A pallet truck's castor sits on a seat that swings up against a coil spring. This part hangs from the deck inside the spring, limits the seat's rise and anchors its stop bolt. Heights are measured down from the deck's underside.

- Deck: 20 thick, with a 40.5 hole on the part's axis. The spring needs a flat seat round the part.
- Spring: 66 inside, 90 outside. At rest it fills the 113 between deck and seat.
- Seat: pivots about a horizontal axis 240 to one side and 125.5 down. It must stop after rising 8 at the part's axis.
- Stop bolt: M12, from below, on the axis. Tightened, its tip is 41 down. During assembly it first draws the seat up 45 against the spring.
- A spacer tube, 20 outside and 13 inside, is clamped against the lower end.
- Loads: 4 kN down on the bolt, 4.1 kN up from the seat.
- 1,000 a year.

The part has to guide, stop and hold on one axis, so it is turned from a single S355 bar, which also welds well to the deck.

The body is 63 in diameter, 1.5 clear of the spring all round. It is 104 long, which leaves 9 above the seat at rest. The seat tilts as it rises and meets the outer rim first, 270.5 from the pivot; there 9 of rise is 8 at the axis. A 1 mm chamfer keeps that rim from digging in.

A spigot 40 in diameter and 14 long enters the deck's hole and is welded from above, in the 6 left over. No weld bead lies under the spring.

The M12 thread is 24 deep, two diameters. Above it the bore opens to 13.5 right through, so the long bolt can run on while it draws the seat up. The 4 kN puts only 47 MPa in the bolt.

CAD program (build123d, mm):

```python
"""Castor pedestal. Guides the spring, takes the stop bolt and stops the seat. Its spigot is welded from above, which leaves the spring a flat face under the deck.

Z runs up from the part's lower end, which lies 104 below the deck's underside. DECK_TOP and CASTOR_TOP are heights above the floor."""

from build123d import *

CLEAR = {3: 3.4, 4: 4.5, 5: 5.5, 6: 6.6, 8: 9, 10: 11, 12: 13.5, 14: 14.5, 16: 17.5, 20: 21}
DECK_TOP = 345
DECK_T = 20
DECK_Z = DECK_TOP - DECK_T
CASTOR_TOP = 185
CASTOR_SHIM = 2  # nominal, keep at 2: the shim fitted between castor and seat, 0 to 4, levels the truck as its tyres wear, and doesn't change this part
CASTOR_SEAT_Z = CASTOR_TOP + CASTOR_SHIM
SEAT_T = 25
SEAT_TOP = CASTOR_SEAT_Z + SEAT_T
SEAT_GAP = 9
PEDESTAL_D = 63
PEDESTAL_EDGE = 1
PEDESTAL_SPIGOT = (40, 14)
PEDESTAL_THREAD = 24
PEDESTAL_Z = SEAT_TOP + SEAT_GAP
PEDESTAL_L = DECK_Z - PEDESTAL_Z


def outline(*points):
    """A closed outline through corners (x, y), or (x, y, radius) where they are rounded."""
    with BuildSketch() as sketch:
        Polygon(*[p[:2] for p in points], align=None)
        for p in points:
            if len(p) > 2:
                fillet(sketch.vertices().sort_by_distance((p[0], p[1], 0))[0], p[2])
    return sketch.sketch


def turned(*points, mode=Mode.ADD):
    """The outline (radius, z) revolved about Z in the open part."""
    revolve(Plane.XZ * outline(*points), Axis.Z, mode=mode)


r, spigot, top = PEDESTAL_D / 2, PEDESTAL_SPIGOT[0] / 2, PEDESTAL_L + PEDESTAL_SPIGOT[1]
with BuildPart() as pedestal:
    turned((0, 0), (r - PEDESTAL_EDGE, 0), (r, PEDESTAL_EDGE), (r, PEDESTAL_L), (spigot, PEDESTAL_L), (spigot, top - 1), (spigot - 1, top), (0, top))
    turned((0, 0), (6, 0), (6, PEDESTAL_THREAD), (CLEAR[12] / 2, PEDESTAL_THREAD + 0.5), (CLEAR[12] / 2, top), (0, top), mode=Mode.SUBTRACT)

result = pedestal.part
```
